A drone lands on two level carbon tubes, 22 mm in diameter with open ends. Please design the soft foot for a tube end.

It must push on by hand, stay on without glue, and close the open end. The leg fittings on the same tube reach 13.3 mm below its axis and must never touch the ground. The nearest one ends 152 mm from the tube's end, so there is plenty of length.

A hard landing puts 60 N on each foot, on tarmac or gravel, wet or dry. Keep it light. Four per drone makes 400 a year.

Foam gives cushioning and grip at little weight, and pressing it in a mould round a core pin forms the blind bore directly.

With a 40 mm outside diameter the tube's axis stands 20 mm up, so the leg fittings clear the ground by 6.7 mm before the foam squeezes. The foot is 84 mm long: 78 mm of bore and a 6 mm closed end. At 3 g the load spreads over 22 × 78 mm, about 35 kPa. Only 9 mm of foam lies under the tube, and the fittings touch once it squeezes by 6.7 mm, so a soft foam won't do. Order closed-cell EVA that takes at least 100 kPa at 50% squeeze: it gives less than 4.5 mm, which leaves the fittings over 2 mm on flat ground, and it doesn't soak up water.

On gravel the foot as drawn falls short: stones dent the foam deeper, and one that stands little more than 2 mm above those under the feet can touch a fitting. The foot must be thicker. At 72 mm outside diameter the fittings start 22.7 mm up, and with its 25 mm of foam squeezed by half they keep 10 mm, for about four times the foam. Cut one from block and try it on the coarsest gravel you land on before you order the mould; each further 4 mm of diameter adds 1 mm.

The bore is 20.6 mm at its closed end and just under 22 mm at the mouth. That taper lets the core pin out, makes the foot easy to start on the tube, and tightens the grip to 1.4 mm of stretch at full depth. The rims are rounded to 3 mm, and four shallow grooves run round the outside.

CAD program (CadQuery, mm):

```python
"""Foot, drawn standing on its closed end: z runs along the tube's axis, and the tube's end rests at z = 6."""

import math
import cadquery as cq

SKID_D = 22
FOOT_D, FOOT_LENGTH, FOOT_END, FOOT_GROOVES = 40, 84, 6, (8, 15, 69, 76)

r = FOOT_D / 2
depth = FOOT_LENGTH - FOOT_END
bore_r = SKID_D / 2 - 0.7

grooves = (
    cq.Workplane("XZ")
    .pushPoints([(r + 0.5, z) for z in FOOT_GROOVES])
    .circle(2)
    .revolve(360, (0, 0, 0), (0, 1, 0))
)

bore = (
    cq.Workplane("XZ")
    .polyline([
        (0, FOOT_END),
        (bore_r, FOOT_END),
        (bore_r + depth * math.sin(math.radians(0.5)), FOOT_LENGTH),
        (0, FOOT_LENGTH),
    ])
    .close()
    .revolve(360, (0, 0, 0), (0, 1, 0))
)

foot = (
    cq.Workplane("XY")
    .circle(r)
    .extrude(FOOT_LENGTH)
    .edges("%CIRCLE")
    .fillet(3)
    .cut(grooves)
    .cut(bore)
)

result = foot
```
